- Keeps a loose cross pin in a model car's wheel axle, and passes the axle's outward pull to a bearing.
- Datum: pin axis, positive towards the wheel.
- Axle: 13 mm across from −3 to 6.5 mm, then 8 mm.
- Pin: 2 mm by 12 mm, sliding in a cross hole at 0.
- Bearing: 8 x 16 x 5 mm, near face at 7.5 mm. Its inner ring is 10.6 mm across; its outer ring stands still.
- Housing round it all: a fixed bore that narrows from 18 mm at −6 mm to 16.6 mm at 7.5 mm. In the front wheels the ends of two 3 mm kingpins, which don't turn with the axle, stand into this bore from opposite sides at 0, to 8.2 mm from the axle's centre line.
- Turns with the axle at up to 3,000 rpm. Outward pull about 35 N. Stones and wet dirt.
- The owner must be able to change the pin.
- 12,000 a year.

A thin cup slides over the axle and covers both ends of the pin. Its 13.1 mm bore lets the 12 mm pin shift only 0.55 mm either way, so the pin stays in both walls of the axle. Nothing is pressed or glued: with the bearing off, the cup slides away and the pin comes out.

Outside it is 14.8 mm, which leaves 0.9 mm to the housing at its narrow end and 0.8 mm to the front kingpins. The wall is then 0.85 mm. I turn it from 42CrMo4, strong enough at that thickness to take stones, and blacken it.

The floor fills the 1 mm between the axle's shoulder and the bearing. Most of it is only 0.6 mm thick; a raised ring, 10.4 mm across, makes up the rest and touches just the inner ring. The open end stops at −2.5 mm, short of the axle's mouth, so it never limits the joint.

The model, in CadQuery:

```python
"""Joint sleeve."""

import cadquery as cq

HUB_BEARINGS = (7.5, 14.3)

# Outline of (radius, z), revolved about z
result = (
    cq.Workplane("XZ")
    .polyline([
        (6.55, -2.5),
        (7.4, -2.5),
        (7.4, 7.1),
        (5.2, 7.1),
        (5.2, HUB_BEARINGS[0]),
        (4.1, HUB_BEARINGS[0]),
        (4.1, 6.5),
        (6.55, 6.5),
    ])
    .close()
    .revolve(360, (0, 0, 0), (0, 1, 0))
)
```
